At the rear of a charging plug, the lead leaves the handle through a soft bend relief. This cap closes the handle there and keeps the relief in place. Distances run along the lead from the shoulder where the grip ends.

- Grip: two half shells, together 44.7 mm high and 37 mm wide at the shoulder. Beyond it they form an oval spigot 10.5 mm long, 40.1 × 32.5 mm at its root and 39.3 × 32.0 mm at its end.
- Rear shell: a pilot hole for a 2.2 mm screw, 6.5 mm from the shoulder, square to the split.
- Bend relief: a 28 mm flange from 10.5 to 15 mm, then a 25 mm neck. Its first rib, again 28 mm across, starts at 18 mm.
- Load: the lead is clamped further in, but a 100 N tug may come sideways and press the neck against the cap.
- Held in the hand, outdoors, up to 50 °C.
- 20,000 a year; it is threaded onto the lead before the plug is wired.

Two shells and a loose flange can be held by one closed ring. The cap slips over the spigot with 0.1 to 0.45 mm a side and keeps the halves from spreading at the tail, where the lead levers on them.

Its end wall has a 25.4 mm hole. The relief's 25 mm neck passes and its 28 mm flange does not, so the flange is trapped between wall and spigot. The first rib is as wide as the flange, so the soft relief is pushed through the hole while it is still empty; the lead then fills its bore and keeps the flange from folding through. A sideways tug bears on the hole's edge with 100 / (25 × 2) = 2 MPa.

The cap is 16.9 mm long, which leaves 1 mm before the relief's first rib. Outside it continues the grip's oval and then draws in toward the lead, so the hand meets no step.

Walls of 2 mm match the step between grip and spigot. Underneath, where the cap draws in at 46°, they thin to 1.4 mm. One small screw from behind is enough, because the clamped lead does not pull on the cap. A pan head is 1.8 mm high: on a flat seat 0.6 mm deep it would stand 1.2 mm proud under the hand, and sunk flush it would leave only 0.2 mm of wall. So the screw is a countersunk one. Its 90° seat, 4.4 mm across, lets the head lie flush and leaves 1 mm of wall beneath.

It is injection moulded in flame-retardant polycarbonate and drawn off along the lead's axis. A side pin forms the screw's seat.

The part in FreeCAD (millimetres):

```python
"""Tail cap. x runs along the lead's axis, with the grip's shoulder at x = 97; y points to the grip's upper edge, and the rear shell lies at -z."""

from math import radians, tan
import FreeCAD as App
import Part
from FreeCAD import Vector

CAP_FROM = 97
CAP_END = 114
CAP_WALL = 2
CAP_ROWS = [(CAP_FROM + 0.1, -23.7, 21, 18.5), (108.5, -22.7, 20.7, 18.1), (CAP_END, -17, 19.5, 16.8)]
OVAL = [(0, 0), (.024, .38), (.1, .7), (.24, .92), (.42, 1), (.6, .99), (.75, .92), (.865, .77), (.945, .55), (.987, .29), (1, 0)]  # shares of height and half width
CAP_SCREW = 103.5
CAP_SEAT = 17.35  # foot of the screw's countersink, which is 4.4 across at the surface
X, Z = Vector(1, 0, 0), Vector(0, 0, 1)


def peg(foot, way, d, tip, root, draft=0.6):
    """Drafted cored hole: d across at the tip, wider toward the root."""
    height = tip - root
    return Part.makeCone(d / 2 + height * tan(radians(draft)), d / 2, height, foot + way * root, way)


def spline(points, ends, knots):
    """Cubic spline through the points at the given knots, with the end derivatives taken at full length."""
    t = [knots[0], *knots, knots[-1]]
    poles = list(points)
    poles[0] = points[0] + ends[0] * ((knots[1] - knots[0]) / 3)
    poles[-1] = points[-1] - ends[1] * ((knots[-1] - knots[-2]) / 3)
    # the weight of each pole outweighs its neighbours', so the sweeps settle quickly
    for _ in range(50):
        for i in range(1, len(points) - 1):
            before = (t[i + 2] - t[i + 1]) ** 2 / ((t[i + 2] - t[i - 1]) * (t[i + 2] - t[i]))
            after = (t[i + 1] - t[i]) ** 2 / ((t[i + 3] - t[i]) * (t[i + 2] - t[i]))
            poles[i] = (points[i] - poles[i - 1] * before - poles[i + 1] * after) * (1 / (1 - before - after))
    curve = Part.BSplineCurve()
    mults = [4] + [1] * (len(knots) - 2) + [4]
    curve.buildFromPolesMultsKnots([points[0], *poles, points[-1]], mults, knots, False, 3)
    return curve.toShape()


def half_section(low, high, half, inset):
    """The handle's section in front of the parting, from its lower to its upper edge, moved in by inset."""
    rise = high - low
    points = [low + rise * s + Z * (half * w) for s, w in OVAL]
    up = Vector(rise).normalize()
    ways = [Z, *((b - a).normalize() for a, b in zip(points, points[2:])), Z * -1]
    points = [p + w.cross(up.cross(Z)) * inset for p, w in zip(points, ways)]
    ends = [(w + up * 0.04) * ((a - b).Length / step) for w, a, b, step in ((ways[0], *points[:2], 1), (ways[-1], *points[-2:], 0.7))]
    return spline(points, ends, [0, 1, 2, 3, 4, 5, 6, 6.9, 7.6, 8.2, 8.9])


def cap_form(inset):
    """The tail cap as a solid, moved in by inset."""
    curves = [half_section(Vector(x, low, 0), Vector(x, high, 0), half, inset) for x, low, high, half in CAP_ROWS]
    return Part.makeLoft([Part.Wire([c, c.mirror(Vector(0, 0, 0), Z)]) for c in curves], True, True)


room = Part.makeBox(CAP_END - CAP_WALL - CAP_FROM, 60, 60, Vector(CAP_FROM, -30, -30))
cap = cap_form(0).cut(cap_form(CAP_WALL).common(room))
cap = cap.cut(peg(Vector(0, 0, 0), X, 25.4, CAP_END, CAP_END - 3))
cap = cap.cut(peg(Vector(CAP_SCREW, 0, 0), Z, 2.5, -15, -20))
cap = cap.cut(peg(Vector(CAP_SCREW, 0, 0), Z, 2.5, -CAP_SEAT, -20, 45))

result = cap
Part.show(result)
```
